- This beam backs the foam contact cushion behind a van's plastic front bumper, so that a touch anywhere squeezes the foam.
- Datum: the van's centreline and the fore-and-aft centre of two steel posts.
- Posts: 30 mm fore and aft by 40 mm across, centred 380 mm each side, their lower ends 469 mm above the road.
- Bumper skin, inner face: 54 mm ahead of the posts' centre at the middle and 36 mm at 500 mm out. From there it sweeps back at 23 degrees. A boss bulges further forward in the middle.
- Cushion: 30 mm high, at least 22 mm deep everywhere, reaching 705 mm each side; its last 40 mm may overhang.
- Two bumper stays, 40 mm wide, join its rear at 250 mm each side.
- Load: 500 N anywhere. Road spray. One per van, 500 a year.

The foam senses only if what stands behind it follows the skin and does not yield. I bend one S355 tube, 40 mm high, 30 mm deep and 2 mm thick, so there are no welded corners to jig. The 40 mm face backs the 30 mm cushion with 5 mm to spare above and below.

Each wing turns back 23 degrees, parallel to the skin, and keeps the 22 mm for the foam. The centreline radius is 400 mm. That is gentle enough for thin rectangular tube, and the bend starts 410 mm from the centreline. The posts end at 400 mm, so they stand on a straight, flat length.

The wing tips reach about 670 mm. A push of 500 N there acts 277 mm from the post: 139 N m on 2.35 cm³, or 59 MPa. The wing itself bends by about half a millimetre, little beside 22 mm of foam.

The part in FreeCAD (millimetres):

```python
"""Guard beam. It backs the contact strip, which lies between it and the bumper's skin."""

from math import cos, radians, sin, tan

import FreeCAD as App
import Part
from FreeCAD import Vector

TUBE_WALL = 2
GUARD_X = -1925
GUARD_H = 40
GUARD_DEEP = 30
GUARD_WING = 190
GUARD_BEND = 400
COVER_T = 3
FRONT_STRIP = 22
UP = Vector(0, 0, 1)

LAMP_FACE = Vector(-1914, 620, 0)
GUARD_YAW = radians(23)
LAMP_NORMAL = Vector(-cos(GUARD_YAW), sin(GUARD_YAW), 0)

# The beam's centre line runs parallel to the lamp's face, behind the cover and the strip
REACH = LAMP_NORMAL.dot(LAMP_FACE) - COVER_T - FRONT_STRIP - GUARD_DEEP / 2
GUARD_KNEE = (REACH - LAMP_NORMAL.x * GUARD_X) / LAMP_NORMAL.y
GUARD_TIP = GUARD_WING * sin(GUARD_YAW), GUARD_KNEE + GUARD_WING * cos(GUARD_YAW)


def rounded_rectangle(length, width, radius):
    """A closed wire in XY, centred on the origin."""
    x, y = length / 2 - radius, width / 2 - radius
    centres = [(x, y), (-x, y), (-x, -y), (x, -y)]
    arcs = [Part.makeCircle(radius, Vector(cx, cy, 0), UP, 90 * i, 90 * i + 90) for i, (cx, cy) in enumerate(centres)]
    edges = []
    for arc, following in zip(arcs, arcs[1:] + arcs[:1]):
        start = arc.valueAt(arc.LastParameter)
        end = following.valueAt(following.FirstParameter)
        edges += [arc, Part.makeLine(start, end)]
    return Part.Wire(edges)


# Points along the right half of the path: the bend's start, middle and end, then the tip
bend_y = GUARD_KNEE - GUARD_BEND * tan(GUARD_YAW / 2)
right = [
    Vector(GUARD_BEND * (1 - cos(a)), bend_y + GUARD_BEND * sin(a), 0)
    for a in (0, GUARD_YAW / 2, GUARD_YAW)
]
right.append(Vector(GUARD_TIP[0], GUARD_TIP[1], 0))
left = [Vector(p.x, -p.y, 0) for p in right]

path = Part.Wire([
    Part.makeLine(left[3], left[2]),
    Part.Arc(left[2], left[1], left[0]).toShape(),
    Part.makeLine(left[0], right[0]),
    Part.Arc(right[0], right[1], right[2]).toShape(),
    Part.makeLine(right[2], right[3]),
])

along = (left[2] - left[3]).normalize()
section = App.Placement(left[3], App.Rotation(UP, along.cross(UP), along, "ZXY"))

outer = rounded_rectangle(GUARD_H, GUARD_DEEP, 2 * TUBE_WALL)
inner = rounded_rectangle(GUARD_H - 2 * TUBE_WALL, GUARD_DEEP - 2 * TUBE_WALL, TUBE_WALL)
outer.Placement = section
inner.Placement = section

beam = path.makePipeShell([outer], True, False).cut(path.makePipeShell([inner], True, False))

result = beam.removeSplitter()
Part.show(result)
```
